Solder wire runs straight down in front of a feeder's plate, through three guides. Each guide needs a holder, 360 a year in all.

- The wire's line is 12 in front of the plate.
- The guides are bought: an M6 thread, 10 long, with the wire through its middle and an 8 mm hexagon or a tube fitting at one end.
- The plate is 8 thick. At each holder it has one 3.4 mm hole, straight behind the wire's line, for an M3 x 12 screw from the back.
- In a jam the wire pushes on a guide with up to 42 N, along its line.
- The guides are changed with a spanner for each wire size.

At 360 a year this should be little more than a piece of bar. I saw 17 mm lengths from 10 mm square 6061 and tap two holes.

The M6 thread runs across the bar, 12 mm from the plate. The bar's 10 mm equals the guide's thread, so all of it is engaged, and 2 mm of wall remains on each side and in front. The M3 thread enters the back, 7 mm deep. It stops 2 mm short of the M6 hole, so a screw can't touch the guide; the screw itself reaches in 4 mm.

One screw is enough, because the wire's line crosses the screw's axis and a jam doesn't twist the block round it. It only tips it: 42 x 12 = 504 N mm over the 5 mm to the block's edge pulls the screw with about 100 N.

The part in FreeCAD (millimetres):

```python
"""Nozzle block."""

import FreeCAD as App
import Part
from FreeCAD import Vector

WIRE_Y = -12


def make_nozzle_block():
    p = Part.makeBox(10, 17, 10, Vector(-5, -17, -5))
    p = p.cut(Part.makeCylinder(6 / 2, 10, Vector(0, WIRE_Y, -5), Vector(0, 0, 1)))
    p = p.cut(Part.makeCylinder(3 / 2, 7, Vector(0, -7, 0), Vector(0, 1, 0)))
    return p


result = make_nozzle_block()
Part.show(result)
```
